- Second of three shafts in a gear reducer: driven by a keyed wheel, it drives the output wheel. About 1,000 rpm, both ways.
- Positions run rearward from the back face of the front bearing's inner ring.
- Front taper bearing: bore 35, ring from -17 to 0.
- Rear taper bearing: bore 40, ring from 119 to 137, pushed on from the rear.
- Output wheel: 68 teeth, normal module 2.5, 20° pressure angle, left-hand helix 16.45°, 60 wide, centred at 58.75; centres 116 mm; tip diameter 182.
- This pair's ratio is 3.24.
- Keyed wheel: bore 35, hub from 151.75 to 199.75, key 10 x 8 x 40, removable rearward.
- Torque 214 N m; tangential tooth force 7.8 kN on the output mesh, and 2.9 kN on the keyed wheel at 168.75.
- Runs in oil; 600 needed yearly.

The ratio calls for a 21-tooth pinion with a root diameter of 48.5 mm. As a separate gear on a 35 mm seat it would have less than 3 mm over its keyway's corners, so I cut the teeth on the shaft. That makes the whole shaft 31CrMoV9: turned between centres, keyway milled, teeth finish-hobbed, nitrided, and the seats ground.

The pinion is 66 mm wide. Its tooth ends are bevelled 30° to lead the wheel into mesh, which leaves about 62 mm of full tooth at the pitch line for the 60 mm wheel. The necks beside it are 44 mm, below the tooth roots, so the hob can run out.

Behind the rear bearing the shaft steps from 40 to 35 mm, which gives the keyed wheel its shoulder. A circlip groove holds the wheel's other side. The 214 N m makes about 28 MPa of shear in the keyed seat.

The model, in build123d:

```python
"""Intermediate shaft, along z. Rearward is +z, and the brief's datum lies at z = 14.25."""

import math
from build123d import *

CENTRES = 116
M2, Z3, Z4, MESH2 = 2.5, 21, 68, 73
HELIX2 = math.degrees(math.acos(M2 * (Z3 + Z4) / (2 * CENTRES)))
PRESSURE_ANGLE = 20
BACKLASH = 0.1
BEVEL = 30  # on the pinion's tooth ends: it leads them into mesh, and blunts their acute corners
SNUG = 0.02
SECOND_PINION = (M2, Z3, HELIX2, MESH2, 66)
LAY_FRONT, LAY_REAR = (35, 72, 18.25, 17, 15, 8.7, 17, 14), (40, 80, 19.75, 18, 16, 9.4, 17, 14)  # 30207, 30208
LAY_CUP = -4
WALL_CUP = 153
LAY_HUB, LAY_NECK, LAY_COLLAR, LAY_KEY = (166, 214, 62), 44, 48, (10, 8, 40, 5, 3.3)
GEAR_SEAT, STUB, CENTRE_D = 35, 6, 8  # the keyed wheel's seat, shaft beyond its hub, centre holes
SHAFT_CLIP = (33, 1.5, 1.6)


def polar(d, angle):
    return d / 2 * math.cos(math.radians(angle)), d / 2 * math.sin(math.radians(angle))


def rounded(points):
    """A face from corners (u, v) or (u, v, radius)."""
    with BuildSketch() as face:
        with BuildLine():
            Polyline([p[:2] for p in points], close=True)
        make_face()
        for p in points:
            if len(p) > 2:
                fillet(face.vertices().sort_by_distance((*p[:2], 0))[0], p[2])
    return face.sketch


def turned(profile):
    """A body of revolution about z from corners (diameter, z) or (diameter, z, radius)."""
    with BuildPart() as body:
        with BuildSketch(Plane.XZ):
            add(rounded([(d / 2, *rest) for d, *rest in profile]))
        revolve(axis=Axis.Z)
    return body.part


def pitch_d(gear):
    return gear[0] * gear[1] / math.cos(math.radians(gear[2]))


def tip_d(gear):
    return pitch_d(gear) + 2 * gear[0]


def face_ends(gear):
    return gear[3] - gear[4] / 2, gear[3] + gear[4] / 2


def lead(gear):
    return math.pi * pitch_d(gear) / math.tan(math.radians(gear[2]))


def teeth(gear):
    """Involute helical teeth with the root that a hob leaves. At mid-face a tooth points along +x."""
    m, z, helix, _, width = gear
    r, alpha = pitch_d(gear) / 2, math.atan(math.tan(math.radians(PRESSURE_ANGLE)) / math.cos(math.radians(helix)))
    half_gap, corner = math.pi * r / z / 2 + BACKLASH / 2, 0.28 * m
    deep = 1.25 * m - corner
    flank = []  # radius, and angle from the middle of the gap
    for slide in (k / 4 * deep / math.tan(alpha) for k in (0, 0.5, 1.2, 2.4, 4)):
        reach = 1 + corner / math.hypot(slide, deep)
        roll = (slide - half_gap + deep * math.tan(alpha) + corner / math.cos(alpha)) / r
        flank.append((math.hypot(slide * reach, r - deep * reach), math.atan2(slide * reach, r - deep * reach) - roll))
    form = flank[-1][0]
    for radius in (form + (r + m - form) * k / 5 for k in range(1, 6)):
        press = math.acos(r * math.cos(alpha) / radius)
        flank.append((radius, half_gap / r + math.tan(press) - press - math.tan(alpha) + alpha))
    twist = 360 * width / lead(gear)
    gaps = [[[polar(2 * radius, (k + 0.5) * 360 / z - twist / 2 + side * math.degrees(angle)) for radius, angle in flank] for side in (-1, 1)] for k in range(z)]
    edges = []
    for (left, right), (after, _) in zip(gaps, gaps[1:] + gaps[:1]):
        edges += [Edge.make_spline(left[::-1] + right), Edge.make_line(right[-1], after[-1])]
    return Pos(0, 0, face_ends(gear)[0]) * Solid.extrude_linear_with_rotation(Face(Wire(edges)), (0, 0, 0), (0, 0, width), twist)


def bevel(gear, way, to=None):
    """From under the root out to the tip, or to a diameter, on the face that looks this way."""
    d, z, to = tip_d(gear) - 4.8 * gear[0], face_ends(gear)[way > 0], to or tip_d(gear)
    return [(d, z), (to, z - way * (to - d) / 2 * math.tan(math.radians(BEVEL)))]


def bevelled(gear):
    clear = tip_d(gear) + 2
    with BuildPart() as pinion:
        add(teeth(gear))
        for way in (-1, 1):
            add(turned([*bevel(gear, way, clear), (clear, face_ends(gear)[way > 0] + way)]), mode=Mode.SUBTRACT)
    return pinion.part


def seat(d, start, shoulder, lead_in=1):
    """A ground seat, from its lead-in to the grinding relief at its shoulder."""
    way = math.copysign(1, shoulder - start)
    relief = round(d, 1) - 0.6
    return [(round(d, 1) - 2 * min(lead_in, 1.2), start), (d, start + way * lead_in),
            (d, shoulder - way * 3), (relief, shoulder - way * 1.8), (relief, shoulder, 0.8)]


def collar(d, z, way):
    return [(d - 1, z), (d, z + way * 0.5)]


def key_seat(d, hub, key):
    """The floor of a shaft's keyway, under the middle of a hub."""
    return Plane((d / 2 - key[3], 0, (hub[0] + hub[1]) / 2), x_dir=(0, 0, 1), z_dir=(1, 0, 0))


def centre_hole(z, way):
    return [(0, z + way * CENTRE_D / 2 / math.tan(math.radians(30))), (CENTRE_D, z)]


LAY_CONES = LAY_CUP + LAY_FRONT[2], WALL_CUP - LAY_REAR[2]
LAY_SHAFT_FRONT = [*seat(LAY_FRONT[0] + SNUG, LAY_CUP + 2, LAY_CONES[0]), *collar(LAY_NECK, LAY_CONES[0], 1), (LAY_NECK, face_ends(SECOND_PINION)[0])]
LAY_SHAFT_REAR = [*seat(GEAR_SEAT + SNUG, LAY_HUB[1] + STUB, LAY_HUB[0]), *seat(LAY_REAR[0] + SNUG, LAY_HUB[0], LAY_CONES[1], 0.5),
                  *collar(LAY_COLLAR, LAY_CONES[1], -1), (LAY_COLLAR, LAY_CONES[1] - 5), (LAY_NECK, LAY_CONES[1] - 12, 4),
                  (LAY_NECK, face_ends(SECOND_PINION)[1])]
LAY_GROOVE = LAY_HUB[1]


def clip_groove(clip, z):
    return Pos(0, 0, z) * make_ring(clip[0], clip[0] + 4, clip[2])


def make_ring(bore, outside, length):
    with BuildPart() as ring:
        with BuildSketch():
            Circle(outside / 2)
            Circle(bore / 2, mode=Mode.SUBTRACT)
        extrude(amount=length)
    return ring.part


with BuildPart() as shaft:
    add(turned([*centre_hole(LAY_SHAFT_FRONT[0][1], 1), *LAY_SHAFT_FRONT, *LAY_SHAFT_REAR[::-1], *centre_hole(LAY_SHAFT_REAR[0][1], -1)[::-1]]))
    add(clip_groove(SHAFT_CLIP, LAY_GROOVE), mode=Mode.SUBTRACT)
    with BuildSketch(key_seat(GEAR_SEAT, LAY_HUB, LAY_KEY)):
        SlotOverall(LAY_KEY[2], LAY_KEY[0])
    extrude(amount=LAY_KEY[1], mode=Mode.SUBTRACT)
    add(bevelled(SECOND_PINION))

result = shaft.part
```
